Close the underside of the robot's torso against grit and fingers. 100 a year.

The datum is the underside of the torso's base plate, z = 0, on the waist axis; y is backward. The plate has M3 threads at x, y = ±52. A column 108 mm across comes up from the pelvis to z = -1 and turns ±90° with it. Pelvis blocks sweep past at z = -14.

The outside has to carry on the body's rounded-oblong surface. Its half width, front and back are 94, -88, 76 at z = -3; 110, -93, 81 at z = 30; and 126, -96, 85 at z = 100. The shells above stop 0.3 mm short of a line that is level at z = 1 out to x = ±72, climbs to z = 46 at x = ±108 and runs on level round the flanks.

It carries no load but gets knocked in falls, and it must come off from below for access to the waist.

The surface is doubly curved and only 100 are needed a year, so I print it in PA12 and dye it black: no mould, and no paint to chip where stones hit.

It is a pan with a 2 mm floor and wall. The floor lies at z = -3 to -1, well above the pelvis blocks. At both flanks the wall rises to z = 46, following the line that the other shells stop 0.3 mm short of, so in each half flanks and floor are one piece with no seam along the bottom edge.

The hole in the floor is 118 mm, which leaves 5 mm all round the turning column for a bent cover or a trapped stone.

The cover is split along y = 0, with a gap of 0.6 mm, into a front and a back half. In one piece it would be a closed ring round the column, and the pelvis blocks reach 71 mm from the axis, so it would drop 11 mm and stop. Each half has two of the screws, and comes down a little and out, one forward and one backward.

The halves are printed as one piece, so that they stay paired through the dye bath. A web 3 mm wide joins them on each side of the hole, where side cutters reach it, and both webs are nipped through before the cover is fitted. The gap is 0.6 mm because one of 0.3 mm could fuse in the printer's powder.

Four pads, 10 mm across, stand 1 mm above the floor and meet the base plate. Screws from below clamp 3 mm of nylon there, and the rest of the floor stays clear of the plate.

The model, in build123d:

```python
"""Base cover, in a front and a back half. Its origin lies on the waist axis, 90 mm below the brief's datum: the underside of the base plate is at z = 90 here."""

import math
from functools import cache
from build123d import *

BACK = (0, 1, 0)
SHOULDER_Y = -10
SHOULDER_Z = 365
WAIST_Z = 98
CAGE_X = 65
CAGE_T = 8
CAGE_Y = (-58, 50)
SHELL_SCREWS_Z = (140, 290)
FLANK_SCREWS = ((-6, 153), (-6, 222))
SHOULDER_TUBE_D = 85
BATTERY_SIZE = (122, 142, 84)
BATTERY_Z = 168
BACK_PAD_Y = 92
WALL = 2
SEAM = 0.3
TORSO = (
    (87, 94, -88, 76, 4), (120, 110, -93, 81, 4), (190, 126, -96, 85, 3.6), (250, 146, -97, 89, 3.5), (305, 161, -95, 89, 3.4), (365, 168, -91, 86, 3.4),
    (405, 166, -81, 78, 3.2), (430, 153, -70, 68, 3), (448, 127, -59, 57, 2.6), (462, 75, -49, 45, 2.2))
CHEST = ((292, 160, -102, 60, 5), (330, 164, -102, 60, 5), (370, 165, -98, 60, 4.6), (405, 163, -88, 55, 4), (430, 149, -74, 50, 3.4), (448, 119, -60, 40, 2.7), (459, 70, -48, 30, 2.2))
CHEST_PLATE = ((0, 310), (84, 310, 10), (96, 300, 10), (146, 300, 18), (150, 400, 40), (140, 470))
RIB_LINE = ((50, 318), (94, 270, 150), (136, 242, 60), (200, 236), (200, 380), (50, 380))
RIB_HOLLOW = ((226, 141, -97, 91, 2.45), (270, 153, -96, 92, 2.4), (305, 163, -96, 92, 2.55), (345, 170, -96, 92, 3.2), (390, 176, -96, 92, 3.8))  # the flank sinks to this above the line
BASE_LINE = ((72, 91), (108, 136, 14), (200, 136), (200, 60))
CHEST_SCREW = (131, 417)
EYE_X = 90
RADIO_SCREWS = ((-50, 320), (-50, 380), (-90, 350))
NECK_D = 48
CLEAR = {2: 2.4, 3: 3.4, 4: 4.5, 5: 5.5, 6: 6.6, 8: 9}
SINK = {2: 5, 3: 6.5, 4: 8, 5: 9.5, 6: 11, 8: 15}
LARGE_D = 118
LARGE_PLATE = 8  # thickness of the torso's base plate, whose top is at WAIST_Z


def level(z):
    return Plane.XY.offset(z)


def side(x):
    """The plane across X; sketches on it are (y, z)."""
    return Plane.YZ.offset(x)


def front(y):
    """The plane across Y, looking forward; sketches on it are (x, z)."""
    return Plane.XZ.offset(-y)


def spot(at, way):
    """The face at a point, looking the given way."""
    return Plane(at, z_dir=way)


def polar(r, angle):
    return r * math.cos(math.radians(angle)), r * math.sin(math.radians(angle))


def both(points):
    """The points and their mirror images along the first axis."""
    return [*points, *((-p[0], *p[1:]) for p in reversed(points))]


def grid(u, v):
    return both([(u, -v), (u, v)])


def outline(corners, bevel=False):
    """A sketch through corners (u, v) or (u, v, size); size is a radius, or with bevel a chamfer."""
    points, ends = [Vector(*c[:2]) for c in corners], []
    with BuildSketch(mode=Mode.PRIVATE) as sketch:
        with BuildLine():
            for k, (corner, point) in enumerate(zip(corners, points)):
                size = corner[2] if len(corner) > 2 else 0
                back, on = (points[k - 1] - point).normalized(), (points[(k + 1) % len(points)] - point).normalized()
                half = math.radians(back.get_angle(on)) / 2
                reach = size if bevel else size / math.tan(half)
                ends.append((point + back * reach, point + on * reach))
                if size and bevel:
                    Line(*ends[-1])
                elif size:
                    ThreePointArc(ends[-1][0], point + (back + on).normalized() * (size / math.sin(half) - size), ends[-1][1])
            for (_, start), (end, _) in zip(ends, ends[1:] + ends[:1]):
                if (end - start).length > 1e-6:
                    Line(start, end)
        make_face()
    face = sketch.sketch.face()
    return Sketch([face if face.normal_at().Z > 0 else -face])


def window(u0, u1, v0, v1, radius=0):
    return outline([(u0, v0, radius), (u1, v0, radius), (u1, v1, radius), (u0, v1, radius)])


def disc(d, *points):
    with BuildSketch(mode=Mode.PRIVATE) as sketch:
        with Locations(*points or [(0, 0)]):
            Circle(d / 2)
    return sketch.sketch


def holes(plane, points, *steps):
    """Sinks stepped holes (diameter, depth) into the part being built, from the plane inward."""
    for d, depth in steps:
        extrude(plane * disc(d, *points), -depth, mode=Mode.SUBTRACT)


def counterbored(seat, points, d, grip, sink):
    """Holes for cap screws whose heads bear on the plane seat."""
    holes(seat.offset(sink), points, (SINK[d], sink), (CLEAR[d], sink + grip))


CAGE_MID = CAGE_X + CAGE_T / 2
CAGE_OUT = CAGE_X + CAGE_T
BASE_COVER_SCREWS = grid(52, 52)


def oval(z, half, y0, y1, fullness):
    """A superellipse at height z, as one closed spline."""
    points = []
    for k in range(24):
        c, s = polar(1, 15 * k + 97.5)
        r = (abs(c) ** fullness + abs(s) ** fullness) ** (-1 / fullness)
        points.append(Vector(half * r * c, (y0 + y1) / 2 + (y1 - y0) / 2 * r * s, z))
    return Wire([Edge.make_spline(points, periodic=True, parameters=list(range(25)))])


def even(rows, count=14):
    """Rows at even steps, on curves through the given ones that never overshoot them."""
    steps = [math.hypot(b[0] - a[0], max(abs(v - u) for u, v in zip(a[1:4], b[1:4]))) for a, b in zip(rows, rows[1:])]
    rates = [[(v - u) / h for u, v in zip(a, b)] for a, b, h in zip(rows, rows[1:], steps)]
    slopes = [rates[0], *([2 * p * q / (p + q) if p * q > 0 else 0 for p, q in zip(a, b)] for a, b in zip(rates, rates[1:])), rates[-1]]
    for i in range(count):
        s, k = i * sum(steps) / (count - 1), 0
        while k < len(steps) - 1 and s > steps[k]:
            s, k = s - steps[k], k + 1
        t, h = s / steps[k], steps[k]
        yield [(1 + 2 * t) * (1 - t) ** 2 * a + t * (1 - t) ** 2 * h * p + t * t * (3 - 2 * t) * b + t * t * (t - 1) * h * q for a, b, p, q in zip(rows[k], rows[k + 1], slopes[k], slopes[k + 1])]


@cache
def body(rows, inset=0, ends=(0, 0)):
    """The smooth solid through rows, or the one that lies inset within it; ends shifts its lowest and highest row."""
    moved = []
    for k, row in enumerate(rows):
        before, after = rows[max(k - 1, 0)], rows[min(k + 1, len(rows) - 1)]
        x, y0, y1 = (inset * min(math.hypot(1, (after[i] - before[i]) / (after[0] - before[0])), 3) for i in (1, 2, 3))
        moved.append((row[0] + ends[0] * (k == 0) + ends[1] * (k == len(rows) - 1), row[1] - x, row[2] + y0, row[3] - y1, row[4]))
    return Solid.make_loft([oval(*row) for row in even(moved)])


def prism(plane, sketch, near, far):
    """The sketch drawn out from near to far along the plane's normal, as a tool."""
    return Solid.extrude((plane.offset(near) * sketch).face(), plane.z_dir * (far - near))


def grown(corners, by):
    with BuildSketch(mode=Mode.PRIVATE) as sketch:
        add(outline(corners))
        if by:
            offset(amount=by, kind=Kind.INTERSECTION)
    return sketch.sketch


SHELL_POSTS = both([(CAGE_MID, z) for z in SHELL_SCREWS_Z])


@cache
def torso_body(inset):
    """Belly, the hollows over its rib line, and the chest plate as one solid."""
    with BuildPart() as torso:
        add(body(TORSO, inset, (inset, -inset)))
        for way in (1, -1):
            over_line = grown([(way * x, *rest) for x, *rest in RIB_LINE], inset)
            add(prism(front(0), over_line, -SHOULDER_Y + 2, 150) - body(RIB_HOLLOW, inset), mode=Mode.SUBTRACT)
        add(body(CHEST, inset, (0, -inset)) & prism(front(0), grown(both(CHEST_PLATE[1:]), -inset), 20, 150))
    return torso.part


@cache
def torso_skin():
    """The whole wall with its bosses and openings, before it is parted into shells."""
    (y0, y1), half = CAGE_Y, BATTERY_SIZE[0] / 2
    with BuildPart() as room:
        add(torso_body(WALL))
        extrude(front(y0) * disc(13, *SHELL_POSTS), 60, mode=Mode.SUBTRACT)
        extrude(front(y1) * disc(13, *SHELL_POSTS), -60, mode=Mode.SUBTRACT)
        extrude(front(0) * disc(10, *both([CHEST_SCREW])), 100, both=True, mode=Mode.SUBTRACT)
        extrude(level(WAIST_Z - LARGE_PLATE) * disc(10, *BASE_COVER_SCREWS), -5, mode=Mode.SUBTRACT)
        for way in (1, -1):
            extrude(side(way * CAGE_OUT) * disc(11, *FLANK_SCREWS), way * 90, mode=Mode.SUBTRACT)
    with BuildPart() as skin:
        add(torso_body(0))
        extrude(front(BACK_PAD_Y) * disc(12, *RADIO_SCREWS), 20)
        add(room.part, mode=Mode.SUBTRACT)
        extrude(side(0) * disc(SHOULDER_TUBE_D + 2 * SEAM, (SHOULDER_Y, SHOULDER_Z)), 200, both=True, mode=Mode.SUBTRACT)
        holes(level(480), [(0, SHOULDER_Y)], (NECK_D + 2 * SEAM, 40))
        holes(level(480), both([(EYE_X, SHOULDER_Y)]), (17, 40))
        extrude(front(y1) * window(-half - 16, half + 16, BATTERY_Z - 1, BATTERY_Z + BATTERY_SIZE[2] + 1, 5), -60, mode=Mode.SUBTRACT)
        counterbored(front(y0 - 4), SHELL_POSTS, 4, 4, 60)
        for x, z in SHELL_POSTS:
            counterbored(spot((x, y1 + 4, z), BACK), [], 4, 4, 60)
    return skin.part


def largest(shape):
    return max(shape.solids(), key=lambda solid: solid.volume)


with BuildPart() as cover:
    add(largest(torso_skin() & prism(front(0), outline(both(BASE_LINE)), -150, 150)))
    holes(level(WAIST_Z), [], (LARGE_D, 20))
    holes(level(WAIST_Z), BASE_COVER_SCREWS, (CLEAR[3], 20))
    for way in (1, -1):  # parts it into halves, which come off round the waist's column; the webs left beside the hole are nipped through before fitting
        extrude(front(0) * window(way * (LARGE_D / 2 + 3), way * 200, 60, 200), SEAM, both=True, mode=Mode.SUBTRACT)

result = cover.part
```
